- Function: carry a roller on a capo's lever, and let a screw raise or lower it.
- Datum: a 2.4 mm rivet on a flat seat, in a channel 7.5 mm wide that ends 4.2 mm behind the rivet.
- Screw: M4 with a domed tip, 22.1 mm ahead of the rivet. Its tip is 4.8 mm above the seat at mid setting, and moves 1.4 mm up and 1.65 mm down. It must not slip off.
- Roller: 8 mm diameter, 9.7 mm wide at the hub. At mid setting its axis is 23.0 mm ahead and 10.4 mm up. The axle has a 2.4 mm shank and a 1.8 mm end.
- Thrust: up to 210 N with the screw up and 165 N with it down, aimed at a pivot 31.1 mm ahead and 4.2 mm below the seat.
- 20,000 closings, in sweat.
- 100,000 a year.

The thrust passes the screw at a distance, 4.3 mm at the lowest setting, so this part is bent as well as pushed. I stamp it from 0.8 mm 420 stainless in a progressive die and harden it to a spring temper.

The flat heel is 7.4 mm wide. A crank leads to a tongue waisted to 3.1 mm, which spreads the bending along its length. A step and a 6.4 mm neck carry the bracket, whose two ears stand 10 mm apart. Their holes are 2.5 and 1.9 mm, for the axle's shank and its thinner end.

The screw's tip sits in a dimple 0.5 mm deep. Its centre lies 0.65 mm further from the roller than the screw's axis, so the tip bears on the rim nearer the thrust. On the axis, the neck would see 165 x 4.3 / 0.68 mm³ = 1040 MPa.

I estimate peaks of up to 960 MPa, against a yield of about 1300. The margin is small and needs a life test.

The model, in FreeCAD:

```python
"""Leaf."""

import FreeCAD as App
import Part
from FreeCAD import Vector
from math import asin, atan2, cos, hypot, radians, sin, tan

RIVET_HOLE = 2.5
LEAF_THICK, TONGUE, STEP, STEP_ANGLE, STEP_R = 0.8, 11, 2.2, 20, 2
LEAF_LIFT = 8
HEEL_WIDTH = 7.4
HEEL_BACK = 4
HEEL_FRONT = 3.2
HEEL_R = 1.6
CRANK = 2.9
TAPER_X, WAIST_X, WAIST_WIDTH, WAIST_R = 1, 10, 2.6, 7  # the waist spreads the bending evenly along the spring
SHOULDER_X, SHOULDER_RUN = 16.2, 0.5
SHOULDER_WIDTH, NECK_WIDTH, NECK_R = 5.6, 6.4, 2  # the neck flares into the bracket right at the ears' bends
LEAF_LEGS = [(HEEL_BACK + HEEL_FRONT, 0), (CRANK, LEAF_LIFT + STEP_ANGLE), (TONGUE, LEAF_LIFT), (STEP, LEAF_LIFT + STEP_ANGLE)]  # length, slope
AXLE_X, AXLE_Z, EAR_START, EAR_R, EAR_BEND_R = 5.2, 5.8, 1.6, 2.5, 1.2
BASE_WIDTH = 7.6
DIMPLE_X, DIMPLE_D, DIMPLE_DEPTH, DIMPLE_R = 2.9, 2, 0.5, 0.8  # the screw bears on its far rim, nearer the roller's line of thrust
EAR_GAP, EAR_FOOT, EAR_END = BASE_WIDTH + 2 * EAR_BEND_R, LEAF_THICK + EAR_BEND_R, AXLE_X + EAR_R
TENON_HOLE = 1.9


def heading(angle):
    return Vector(cos(radians(angle)), 0, sin(radians(angle)))


def rounded_path(points, radius):
    edges, start = [], points[0]
    for before, corner, after in zip(points, points[1:], points[2:]):
        back, ahead = (before - corner).normalize(), (after - corner).normalize()
        half = (corner - before).getAngle(after - corner) / 2
        inward = (back + ahead).normalize()
        entry = corner + back * (radius * tan(half))
        middle = corner + inward * (radius / cos(half) - radius)
        leave = corner + ahead * (radius * tan(half))
        edges += [Part.LineSegment(start, entry).toShape(), Part.Arc(entry, middle, leave).toShape()]
        start = leave
    edges.append(Part.LineSegment(start, points[-1]).toShape())
    return Part.Wire(edges)


LEAF_BENDS = [Vector(-HEEL_BACK, 0, LEAF_THICK / 2)]
for length, slope in LEAF_LEGS:
    LEAF_BENDS.append(LEAF_BENDS[-1] + heading(slope) * length)

# The bracket's underside
along, up = heading(LEAF_LIFT), heading(LEAF_LIFT + 90)
base = App.Placement(LEAF_BENDS[-1] - up * (LEAF_THICK / 2), App.Rotation(Vector(0, 1, 0), -LEAF_LIFT))
EAR_ROOT_X = base.multVec(Vector(EAR_START, 0, EAR_FOOT)).x
LEAF_EDGE = [  # x, half the width, corner radius
    (-HEEL_BACK, HEEL_WIDTH / 2, HEEL_R), (TAPER_X, HEEL_WIDTH / 2, HEEL_R), (WAIST_X, WAIST_WIDTH / 2, WAIST_R),
    (SHOULDER_X - SHOULDER_RUN, SHOULDER_WIDTH / 2, LEAF_THICK / 2), (SHOULDER_X, NECK_WIDTH / 2, LEAF_THICK / 2), (EAR_ROOT_X, NECK_WIDTH / 2, NECK_R),
]

tip = LEAF_BENDS[-1] + along * EAR_END
path = rounded_path([*LEAF_BENDS, tip], STEP_R + LEAF_THICK / 2)
section = Part.makePolygon([
    Vector(-HEEL_BACK, -BASE_WIDTH / 2, 0),
    Vector(-HEEL_BACK, BASE_WIDTH / 2, 0),
    Vector(-HEEL_BACK, BASE_WIDTH / 2, LEAF_THICK),
    Vector(-HEEL_BACK, -BASE_WIDTH / 2, LEAF_THICK),
    Vector(-HEEL_BACK, -BASE_WIDTH / 2, 0),
])
leaf = path.makePipeShell([section], True, False)
side = Part.makePolygon([
    Vector(0, BASE_WIDTH / 2, 0),
    Vector(0, BASE_WIDTH / 2, LEAF_THICK),
    Vector(EAR_END, BASE_WIDTH / 2, LEAF_THICK),
    Vector(EAR_END, BASE_WIDTH / 2, 0),
    Vector(0, BASE_WIDTH / 2, 0),
])
bend = Part.Face(side).revolve(Vector(0, BASE_WIDTH / 2, EAR_FOOT), Vector(1, 0, 0), 90)
for curl in bend, bend.mirror(Vector(0, 0, 0), Vector(0, 1, 0)):
    curl.Placement = base
    leaf = leaf.fuse(curl)
leaf = leaf.removeSplitter()

# Outline
corners = [(-HEEL_BACK, 0), *(spot[:2] for spot in LEAF_EDGE), (EAR_ROOT_X, EAR_GAP), (2 * tip.x, EAR_GAP), (2 * tip.x, 0), (-HEEL_BACK, 0)]
outline = Part.Face(Part.makePolygon([Vector(x, y, -tip.x) for x, y in corners])).extrude(Vector(0, 0, 2 * tip.x))
for x, y, r in LEAF_EDGE:
    edge = min(outline.Edges, key=lambda e: e.CenterOfMass.distanceToPoint(Vector(x, y, 0)))
    outline = outline.makeFillet(r, [edge])
outline = outline.fuse(outline.mirror(Vector(0, 0, 0), Vector(0, 1, 0))).removeSplitter()
leaf = leaf.common(outline)
leaf = leaf.cut(Part.makeCylinder(RIVET_HOLE / 2, LEAF_THICK)).removeSplitter()

# Dimple, embossed from below
for level in LEAF_THICK, 0:
    foot = base.multVec(Vector(DIMPLE_X, 0, level))
    middle = foot + up * (DIMPLE_DEPTH / 2)
    cone = Part.makeCone(DIMPLE_D / 2 + DIMPLE_DEPTH, DIMPLE_D / 2, DIMPLE_DEPTH, foot, up)
    leaf = (leaf.fuse(cone) if level else leaf.cut(cone)).removeSplitter()
    rims = [e for e in leaf.Edges if e.CenterOfMass.distanceToPoint(middle) < DIMPLE_DEPTH]
    leaf = leaf.makeFillet(DIMPLE_R, rims)

# Ears: the axle's shank passes the near one, and its tenon the far one
rise, run = AXLE_Z - EAR_FOOT, AXLE_X - EAR_START
lean = atan2(rise, run) + asin(EAR_R / hypot(rise, run))  # of the edge that runs tangent into the crest
for y, hole in (-EAR_GAP / 2 - LEAF_THICK, RIVET_HOLE), (EAR_GAP / 2, TENON_HOLE):
    root = Vector(EAR_START, y, EAR_FOOT)
    crest = Vector(AXLE_X - EAR_R * sin(lean), y, AXLE_Z + EAR_R * cos(lean))
    front = Vector(EAR_END, y, AXLE_Z)
    toe = Vector(EAR_END, y, EAR_FOOT)
    profile = Part.Wire([
        Part.LineSegment(root, crest).toShape(),
        Part.Arc(crest, Vector(AXLE_X, y, AXLE_Z + EAR_R), front).toShape(),
        Part.LineSegment(front, toe).toShape(),
        Part.LineSegment(toe, root).toShape(),
    ])
    ear = Part.Face(profile).extrude(Vector(0, LEAF_THICK, 0))
    ear = ear.cut(Part.makeCylinder(hole / 2, LEAF_THICK, Vector(AXLE_X, y, AXLE_Z), Vector(0, 1, 0)))
    ear.Placement = base
    leaf = leaf.fuse(ear).removeSplitter()

result = leaf
Part.show(result)
```
